In a folding diamond that pushes a rover's tool in and out, this link joins a driven crank to a sliding bar. Its two pivots are 165 mm apart, and both are 1/4 in shoulder screws with 9.5 mm of 10-32 thread. Take the bar's top face as datum. At the front, the screw comes down through the link into the bar, with a 6.35 mm shoulder. At the elbow, the screw comes down through the crank, whose underside is 13 mm up, and through a 3.2 mm washer, and must find its thread in this link. The link pushes or pulls with up to 85 N and only turns in plan. Dust gets everywhere; two make up a rover and the year's demand.

Eighty-five newtons is little: across the front hole it makes 85 / (6 × 11.6) = 1.2 MPa. The pivots' heights decide the shape.

I mill the link from 6061-T6 flat bar, 18 mm wide with round ends, which leaves 5.8 mm of metal beside the 6.4 mm front hole. It is 6 mm thick, so the 6.35 mm shoulder clamps on the bar and leaves the link 0.35 mm of play to turn.

At the elbow a round boss adds 3.5 mm. It does two things: it brings the height up to the washer under the crank, and it makes 9.5 mm of metal, exactly the length of the screw's thread. No nut is then needed below. The front hole is reamed, because wear there would show at the tool as slack.

The model, in FreeCAD:

```python
"""Front link. The origin lies in the elbow."""

import FreeCAD as App
import Part
from FreeCAD import Vector

MEDIUM_D = 4.83
PIVOT_HOLE = 6.4
LINK_L = 165
LINK_W = 18
LINK_T = 6
LINK_BOSS = 3.5
Z = Vector(0, 0, 1)


def rod(d, at, along, length):
    return Part.makeCylinder(d / 2, length, Vector(*at), along)


def link_bar():
    """The bar from the elbow's axis to its rounded far end."""
    r = LINK_W / 2
    a, b = Vector(0, -r, 0), Vector(LINK_L, -r, 0)
    c, d = Vector(LINK_L, r, 0), Vector(0, r, 0)
    outline = Part.Wire([
        Part.LineSegment(a, b).toShape(),
        Part.Arc(b, Vector(LINK_L + r, 0, 0), c).toShape(),
        Part.LineSegment(c, d).toShape(),
        Part.LineSegment(d, a).toShape(),
    ])
    return Part.Face(outline).extrude(Z * LINK_T)


# The elbow's round end and its boss are one cylinder
link = link_bar().fuse(rod(LINK_W, (0, 0, 0), Z, LINK_T + LINK_BOSS)).removeSplitter()
link = link.cut(rod(MEDIUM_D, (0, 0, 0), Z, LINK_T + LINK_BOSS))
link = link.cut(rod(PIVOT_HOLE, (LINK_L, 0, 0), Z, LINK_T))

result = link
Part.show(result)
```
